A steel tray for waiting parts sits between two machine legs, and one of these pieces closes it at each side and holds it to the leg. Take the lower of two M6 threads in the leg as origin, with x toward the aisle and z up. The upper thread is at (-46, 184). The tray's folded sheet has its underside on the line (-475, 227), (-465, 147), (-320, 7), (-320, -53), (900, -53). The leg's threaded inserts stand 1.5 mm proud of its face, and the welded legs can be a millimetre out of place. The two legs' faces are 620 mm apart, and the sheet between them is 611 mm wide. The sheet weighs 22 kg, and the tray holds 30 kg, at worst all at the aisle end; both sides share this. People walk past that end. Twenty are made a year.

One flat plate can be both the tray's side wall and its bracket, so nothing but packing washers is needed between tray and leg. I laser it from 3 mm S235. Its lower edge follows the underside of the folded sheet and covers the sheet's ends for welding. The top is level with the tray's high edge, so parts can't roll off sideways. Half of 30 kg at the aisle end gives 147 N x 0.92 m = 136 N m, and the tray's own weight adds about 41. Over the 190 mm between the screws that is about 930 N each. With its share of the weight, about 170 N, the lower screw takes about 990 N, or 55 MPa where an M6 bears on the 3 mm plate. The two holes are 7.5 mm, which gives an M6 0.75 mm each way, or 1.5 mm over the two legs. Legs that are 1 mm out in opposite ways differ by 2 mm, and the tray, which nothing else holds, makes up the last 0.5 mm by turning that much over its 614 mm width. Across the machine, a 611 mm sheet and its two plates would fill the 617 mm between the inserts, and legs that welding has drawn together would keep the tray out. So I ask the sheet's designer for 608 mm, which leaves 1.5 mm at each side, or 0.5 mm where each leg stands 1 mm too far in. Washers 0.5 and 1 mm thick pack the gaps at the inserts, which grow to 2.5 mm where each leg stands 1 mm too far out, and the screws are M6 x 25. The upper corner at the aisle has a 20 mm radius for passing hips and hands, and the cut edges are broken by 0.3 mm, except in the holes.

The model, in OpenSCAD:

```openscad
// Tray side. x runs toward the aisle and y up, from the floor under the machine's middle; the leg's lower thread is at (1250.3, 953.2).

$fn = 96;

EDGE_BREAK = 0.3;

function polar(r, a, centre = [0, 0]) = centre + r * [cos(a), sin(a)];

FOOT_X = 1485;
LEAN = 14;
FOOT_T = 12;
TRAY_BOLTS_AT = [970, 1160];  // along the leg
TRAY_END = 2150;
TRAY_TOP = 1180;
TRAY_T = 3;
TRAY_LINE = [[775, TRAY_TOP], [785, 1100], [930, 960], [930, 900], [TRAY_END, 900]];
TRAY_BOLTS = [for (s = TRAY_BOLTS_AT) polar(s, 90 + LEAN, [FOOT_X, FOOT_T])];

CORNER_R = 20;
BOLT_D = 7.5;
eps = 0.01;

// The rounded corner at the tray's top end
corner = [for (i = [0 : $fn / 4])
    polar(CORNER_R, i * 360 / $fn, [TRAY_END - CORNER_R, TRAY_TOP - CORNER_R])];

// Where the sloping edge would meet the bottom edge
slope = TRAY_LINE[2] - TRAY_LINE[1];
slope_foot = [
    TRAY_LINE[2][0] + slope[0] * (TRAY_LINE[3][1] - TRAY_LINE[2][1]) / slope[1],
    TRAY_LINE[3][1]
];

// Round holes through the sheet
module pierce(d, points) {
    for (p = points)
        translate([p[0], p[1], -eps])
            cylinder(d = d, h = TRAY_T + 2 * eps);
}

// A convex plate with a chamfer round both faces
module plate(points) {
    hull() {
        linear_extrude(TRAY_T)
            offset(delta = -EDGE_BREAK)
                polygon(points);
        translate([0, 0, EDGE_BREAK])
            linear_extrude(TRAY_T - 2 * EDGE_BREAK)
                polygon(points);
    }
}

// Two convex plates overlap to form the inner corner of the outline
module blank() {
    plate(concat([TRAY_LINE[0], TRAY_LINE[1], slope_foot, TRAY_LINE[4]], corner));
    plate(concat([[TRAY_LINE[3][0], TRAY_TOP], TRAY_LINE[3], TRAY_LINE[4]], corner));
}

module side() {
    difference() {
        blank();
        pierce(BOLT_D, TRAY_BOLTS);
    }
}

side();
```
